This part carries a robotic mower's cutter motor on two swinging links. Datum: centre of its underside, x rearward, z up, mm.

- Motor: 50 across, 59 high, stands on its flange. Pilot 22 x 2; four M4 screws on a 36 circle, through steel sleeves 6 x 3; O-ring 45 x 1.5 under the flange.
- Blade shield below: four 2.9 screws, 30.5 from the centre, in line with x and y.
- Rubber bellows: grips a 72 diameter over the lowest 9.
- Links: 24 wide, 6.5 deep either side of their axes at the eyes and 5.2 between them, on 6 mm pins at x = 41, z = 87 and 111. They run forward over the motor, and at full lift slope down to the front by 11.5°.
- Lid: ends the lift at z = 118.5.

A root can push the shield back with 60 N at z = -24, up to 90 off the centreline. Wet grass outside, dry and warm inside. 20,000 a year.

The push at z = -24 acts far below the pins, so the lower one carries 60 x 135 / 24 = 340 N. A push at the side puts up to 270 N on one cheek, 3.7 mm thick: 270 / (6 x 3.7) = 12 MPa, which glass-filled polypropylene stands. It also ignores water, and moulding makes cup and cheeks in one piece, with a side slide for each end of the pin bores.

The cup is 72 mm across for the bellows, with 3 mm walls that open upward by 0.75°. Between motor and wall there is just room for the four blind bosses of the shield's screws.

The rear rises to 118.5 mm to meet the lid, with a slot at least 24.4 mm wide for the links. The front rim stops at 60 mm: at full lift the lower link passes about 6 mm above it, and a full-height rim would block it.

The motor's screws clamp on the steel sleeves, so warm plastic can't creep and loosen them. A groove in the floor holds the O-ring.

The part in CadQuery (millimetres):

```python
"""Cutter cup. Its underside is at z = 60 here, so the brief's heights are 60 less. LINK_X and CUTTER_X count from the mower's drive axle."""

import math
import cadquery as cq

DRAFT, SHUT_OFF = 1.0, 3.0  # of a wall, and of the faces on which a mould's halves meet
SMALL = (2.9, 9.5, 5.5, 2.4, 2.3, 3.3, 6.5)
LID_WALL = 3.5
SPINE_Z = 206
CUTTER_X = -145
FLOAT_UP = 24
CUP_R = 36
CUP_WALL = 3
CUP_Z = 60
CUP_RIM = 120
CUP_TOP = SPINE_Z - LID_WALL - FLOAT_UP
CUTTER_PCD = 36
CUTTER_PILOT = (22, 2)
MOTOR_SLEEVE = (4.3, 6, CUP_WALL)
FLANGE_RING, FLANGE_GROOVE = (45, 1.5), (2.1, 1.15)
LINK_X, LINK_L, LINK_ZS, LINK_W, EYE_D, PIN_D = -224, 120, (147, 171), 24, 13, 6
CHEEK_IN, CHEEK_T, CHEEK_BORE = LINK_W / 2 + 0.2, 4, PIN_D - 0.06  # the pins are tight in the cheeks, and turn in the links' bushes
SHIELD_SCREW_R = 30.5


def tan(degrees):
    return math.tan(math.radians(degrees))


def prism(x0, x1, y0, y1, z0, z1, draft=DRAFT, inset=0.0):
    """A drafted block that has the outline, moved inward by inset, at z0 and narrows toward z1."""
    end = inset + abs(z1 - z0) * tan(draft)
    return (
        cq.Workplane("XY", origin=((x0 + x1) / 2, (y0 + y1) / 2, z0))
        .rect(x1 - x0 - 2 * inset, y1 - y0 - 2 * inset)
        .workplane(offset=z1 - z0)
        .rect(x1 - x0 - 2 * end, y1 - y0 - 2 * end)
        .loft(ruled=True)
    )


def peg(d, z0, z1, draft=DRAFT, at=(0, 0)):
    """A drafted boss or core pin that is d across at z0 and narrows toward z1."""
    high = z1 - z0
    return cq.Workplane(obj=cq.Solid.makeCone(d / 2, d / 2 - high * tan(draft), high, cq.Vector(at[0], at[1], z0)))


CUP_PIN_X, CHEEK_FOOT = LINK_X + LINK_L - CUTTER_X, LINK_ZS[0] - EYE_D / 2 - 1.5


def cheek_end(z):
    """The point at height z on the sloping end of the cheeks."""
    return CUP_PIN_X + EYE_D / 2 + (z - LINK_ZS[0]) * tan(SHUT_OFF), z


def make_cheeks():
    middle, t = CHEEK_IN + (CHEEK_T - 1) / 2, CHEEK_T + 1
    beyond = (
        cq.Workplane("XZ")
        .polyline([cheek_end(CHEEK_FOOT - 10), cheek_end(CUP_TOP + 10), (CUP_PIN_X + 30, CUP_TOP + 10), (CUP_PIN_X + 30, CHEEK_FOOT - 10)])
        .close()
        .extrude(50, both=True)
    )
    return [
        prism(CUP_R - 7, CUP_PIN_X + EYE_D, y - t / 2, y + t / 2, CUP_TOP, CHEEK_FOOT, 0.5).cut(beyond)
        for y in (-middle, middle)
    ]


def cut_rim(cup):
    """The rim is low at the front, where the links pass over it, and rises at the rear to a slot between two cheeks."""
    slope = (
        cq.Workplane("XZ")
        .polyline([(-70, CUP_RIM), (-25, CUP_RIM), (20, CUP_TOP + 1), (-70, CUP_TOP + 1)])
        .close()
        .extrude(300, both=True)
    )
    return cup.cut(slope).cut(prism(20, 55, -CHEEK_IN, CHEEK_IN, CUP_TOP, CHEEK_FOOT, 0.5, -0.35))


def make_cutter_cup():
    floor = CUP_Z + CUP_WALL
    cup = peg(2 * CUP_R, CUP_Z, CUP_TOP, -0.75)
    for cheek in make_cheeks():
        cup = cup.union(cheek)
    cup = cup.cut(peg(2 * (CUP_R - CUP_WALL), floor, CUP_TOP, -0.75))
    cup = cut_rim(cup)

    shield_screws = [(SHIELD_SCREW_R, 0), (0, SHIELD_SCREW_R), (-SHIELD_SCREW_R, 0), (0, -SHIELD_SCREW_R)]
    for at in shield_screws:
        cup = cup.union(peg(SMALL[6] + 0.6, floor - 1, floor + 8, DRAFT, at))
    for at in shield_screws:
        cup = cup.cut(peg(SMALL[4] + 0.05, CUP_Z, CUP_Z + 8, 0.5, at))

    underside = cq.Workplane("XY", origin=(0, 0, CUP_Z))
    cup = cup.cut(underside.polarArray(CUTTER_PCD / 2, 45, 360, 4).circle((MOTOR_SLEEVE[1] + 0.1) / 2).extrude(CUP_WALL))
    cup = cup.cut(underside.circle((CUTTER_PILOT[0] + 0.15) / 2).extrude(CUP_WALL))

    pins = cq.Workplane("XZ").pushPoints([(CUP_PIN_X, z) for z in LINK_ZS]).circle(CHEEK_BORE / 2).extrude(20, both=True)
    cup = cup.cut(pins)

    # Groove for the O-ring under the motor's flange
    inner, (wide, deep) = FLANGE_RING[0] / 2 - 0.2, FLANGE_GROOVE
    groove = (
        cq.Workplane("XZ")
        .polyline([(inner - 0.03, floor), (inner, floor - deep), (inner + wide, floor - deep), (inner + wide + 0.03, floor)])
        .close()
        .revolve(360, (0, 0, 0), (0, 1, 0))
    )
    return cup.cut(groove)


result = make_cutter_cup()
```
